- Turns the line of a robot's forearm through 90°, from the elbow joint's output into the forearm tube, with the wiring inside.
- Datum: centre of the joint's face, X toward the tube.
- Joint: 116 mm across; 90 mm pilot 4 high; twelve M4 screws on a 102 mm circle from 15°, reaching 7 mm in; a 4 mm dowel at 0° on that circle, reaching 5 mm in.
- Tube: axis parallel to the face and 66 mm from it, end at X = 75. It is 76.1 mm outside, bored to 70.6 for 23 mm, with two reamed 4 mm holes 9 mm from its end, on a line parallel to the joint's face.
- Load: 150 N m at the joint drive's limit, in either direction.
- A plug pair and a sleeved lead pass through.
- Splashes, and hands on the outside.
- 2,000 a year.

A hollow bend that narrows from 116 to 76 mm is a casting. I pour A356 in a gravity die round a sand core, because no steel core could be drawn from the bend. It is aged to T6, milled at both ends and painted.

The wall is 4 mm round most of the bend. A 12 mm deck at the joint's face takes the pilot bore and the M4 threads.

The tube is bonded over a 22 mm spigot with a 5 mm centring land. The spigot is smaller than the outer skin, so the wall swells inward to 7 mm ahead of the shoulder; otherwise the spigot's root would be thin. It keeps 4 mm, and 150 N m gives 150,000 / 13,100 = 11 MPa there. The epoxy sees about 2.3 MPa, with two cross pins behind it.

Cut edges that hands meet are broken by 0.3 mm.

The part in FreeCAD (millimetres):

```python
"""Elbow."""

import math
import FreeCAD as App
import Part
from FreeCAD import Vector

STOCK = 1.1  # on the machined faces of castings
LEAD = 0.4
EDGE_BREAK = 0.3  # on the cut edges of castings that a hand meets
DOWEL_TIGHT = 0.02  # a dowel's seat is reamed under size
BOND = 0.025  # off the radius of what is bonded
PITCH = {2: 0.4, 2.5: 0.45, 3: 0.5, 4: 0.7, 5: 0.8, 6: 1}
DOWEL_DEPTH = 5


def circle_points(r, angles):
    return [(r * math.cos(math.radians(a)), r * math.sin(math.radians(a))) for a in angles]


class Bolts:
    """A ring of equal screws: thread, length, radius of the circle, angles, and the thickness that they clamp."""

    def __init__(self, d, length, r, angles, grip):
        self.d, self.r, self.angles = d, r, angles
        self.points = circle_points(r, angles)
        self.tap_depth = length - grip + 1.6 * PITCH[d]
        self.drill_depth = self.tap_depth + 1.6 * PITCH[d]

    def at(self, z):
        return [App.Placement(Vector(x, y, z), App.Rotation()) for x, y in self.points]


class RadialBolts(Bolts):
    """Screws or pins that point at the axis; r is that of their tops."""

    def at(self, z):
        return [radial(angle, self.r, z) for angle in self.angles]


def evenly(count, start=0):
    return [start + 360 * k / count for k in range(count)]


class JointSize:
    """One size of joint. Z runs from the face that the output is screwed to toward the cap, X toward the side port."""

    def __init__(j, radius, port_out, coupling, dowel, pilot_r, spigot):
        j.radius, j.port_out = radius, port_out
        j.coupling, j.dowel, j.pilot_r, j.spigot = coupling, dowel, pilot_r, spigot


LARGE = JointSize(
    radius=58, port_out=66,
    coupling=Bolts(4, 12, 51, evenly(12, 15), 5), dowel=(4, 10), pilot_r=45, spigot=4,
)
TUBE_WALL = 3
TUBE_SKIM, LAND, EPOXY = 0.25, 5, 0.15  # bonded ends: bored out of the tube, centring land at the spigot's root, gap beyond it
CROSS_PIN, CROSS_PIN_Z = (4, 6), 9  # two in each bond clock it and back up the epoxy
FOREARM_R = 38.05
ELBOW_OUT = 75
ELBOW_DECK = 12
ELBOW_WALL = 4
FOREARM_SPIGOT = 22
ELBOW_NECK_WALL = 7  # ahead of the shoulder, so that the spigot's root keeps the full wall
ELBOW_DROP = LARGE.port_out
ELBOW_ROWS = [(1.2, -24, 10, 57.8), (7, -39, 21, 55), (19.5, -51.5, 34, 50.5), (36, -60.5, 50, 45), (56, -65, 70, 40.5)]  # x, z, lean, radius


def corners(points):
    """An outline of (r, z) or (r, z, chamfer) as plain points."""
    plain = []
    for k, (r, z, *edge) in enumerate(points):
        for other in (points[k - 1], points[(k + 1) % len(points)]) if edge else ():
            part = edge[0] / math.dist((r, z), other[:2])
            plain.append((r + (other[0] - r) * part, z + (other[1] - z) * part))
        if not edge:
            plain.append((r, z))
    return plain


def turned(*points):
    """A round piece about Z, from the outline of its half section."""
    outline = [Vector(r, 0, z) for r, z in corners(points)]
    face = Part.Face(Part.makePolygon(outline + outline[:1]))
    return face.revolve(Vector(0, 0, 0), Vector(0, 0, 1), 360)


def placed(shape, placement):
    return shape.transformed(placement.toMatrix())


def radial(angle, r, z):
    """A face on the side of a round piece."""
    out = Vector(math.cos(math.radians(angle)), math.sin(math.radians(angle)), 0)
    return App.Placement(out * r + Vector(0, 0, z), App.Rotation(Vector(0, 0, 1), out))


def blind_hole(d, depth, core, drilled):
    """A tapped or reamed hole below Z = 0, with its core hole and the drill's point."""
    return turned((0, 0), (d / 2, 0), (d / 2, -depth), (core / 2, -depth), (core / 2, -drilled), (0, -drilled - 0.18 * core))


def tapped(bolts):
    hole = blind_hole(bolts.d, bolts.tap_depth, bolts.d - PITCH[bolts.d], bolts.drill_depth)
    return [placed(hole, place) for place in bolts.at(0)]


def reamed(points, d, depth):
    hole = blind_hole(d, depth, round(d - 0.2, 1), depth + 1)
    return [hole.translated(Vector(x, y, 0)) for x, y in points]


def coupling_cuts(j):
    """What a joint's output flange is screwed to: pilot bore, tapped ring and dowel hole."""
    pilot = turned((0, 0), (j.pilot_r + LEAD, 0), (j.pilot_r, -LEAD), (j.pilot_r, -j.spigot - 0.5), (0, -j.spigot - 0.5))
    return [pilot, *tapped(j.coupling), *reamed([(j.coupling.r, 0)], j.dowel[0] - DOWEL_TIGHT, DOWEL_DEPTH)]


def edge_break(r):
    """What comes off the rim of a round face."""
    return turned((r - EDGE_BREAK, 0), (r + 2, 0), (r + 2, -2 - EDGE_BREAK))


def tube_seat(r):
    return r - TUBE_WALL + TUBE_SKIM


def cross_pins(r):
    return RadialBolts(*CROSS_PIN, r - 0.1, (90, 270), 0)


def spigot_outline(r, z, length):
    """What is bonded into a tube of radius r, from the root to the tip."""
    seat_r = tube_seat(r)
    return [(seat_r - BOND, z), (seat_r - BOND, z + LAND), (seat_r - EPOXY, z + LAND + EPOXY - BOND), (seat_r - EPOXY, z + length, LEAD)]


ELBOW_END = App.Placement(Vector(ELBOW_OUT, 0, -ELBOW_DROP), App.Rotation(Vector(0, 1, 0), 90))
FOREARM_SPIGOT_R = tube_seat(FOREARM_R) - EPOXY
ELBOW_BORE_R, ELBOW_MOUTH_R = FOREARM_SPIGOT_R - ELBOW_WALL, LARGE.pilot_r - 1.5


def elbow_sections(wall, neck_wall, end_r):
    """Circles that fan round the bend, from the joint's diameter down to the tube's."""
    rows = [(0, -ELBOW_DECK, 0, LARGE.radius), *ELBOW_ROWS, (ELBOW_OUT + STOCK, -ELBOW_DROP, 90, end_r)]
    insets = [wall] * len(ELBOW_ROWS) + [neck_wall, 0]
    return [
        placed(Part.Wire(Part.makeCircle(r - inset)), App.Placement(Vector(x, 0, z), App.Rotation(Vector(0, 1, 0), -lean)))
        for (x, z, lean, r), inset in zip(rows, insets)
    ]


def elbow_skin():
    bend = Part.makeLoft(elbow_sections(0, 0, FOREARM_R), True, False, False, 8)
    deck = Part.makeCylinder(LARGE.radius, ELBOW_DECK, Vector(0, 0, -ELBOW_DECK))
    spigot = Part.makeCylinder(FOREARM_SPIGOT_R + STOCK, FOREARM_SPIGOT, Vector(ELBOW_OUT + STOCK, 0, -ELBOW_DROP), Vector(1, 0, 0))
    return bend.multiFuse([deck, spigot]).removeSplitter()


def elbow_core():
    """The hollow, with a print at each end."""
    bend = Part.makeLoft(elbow_sections(ELBOW_WALL, ELBOW_NECK_WALL, ELBOW_BORE_R), True, False, False, 8)
    mouth = Part.makeCylinder(ELBOW_MOUTH_R, ELBOW_DECK + 25, Vector(0, 0, -ELBOW_DECK))
    bore = Part.makeCylinder(ELBOW_BORE_R, FOREARM_SPIGOT + 25, Vector(ELBOW_OUT + STOCK, 0, -ELBOW_DROP), Vector(1, 0, 0))
    return bend.multiFuse([mouth, bore]).removeSplitter()


turned_off = turned(*spigot_outline(FOREARM_R, 0, FOREARM_SPIGOT), (0, FOREARM_SPIGOT), (0, FOREARM_SPIGOT + 2), (FOREARM_R + 2, FOREARM_SPIGOT + 2), (FOREARM_R + 2, 0))

elbow = elbow_skin().cut(elbow_core())
elbow = elbow.cut([placed(turned_off, ELBOW_END), *coupling_cuts(LARGE)])
elbow = elbow.cut([edge_break(LARGE.radius), placed(edge_break(FOREARM_R), ELBOW_END)])
pin_hole = Part.makeCylinder((CROSS_PIN[0] - DOWEL_TIGHT) / 2, CROSS_PIN[1] + 3, Vector(0, 0, 0), Vector(0, 0, -1))
elbow = elbow.cut([placed(pin_hole, ELBOW_END * place) for place in cross_pins(FOREARM_R).at(CROSS_PIN_Z)])

result = elbow
Part.show(result)
```
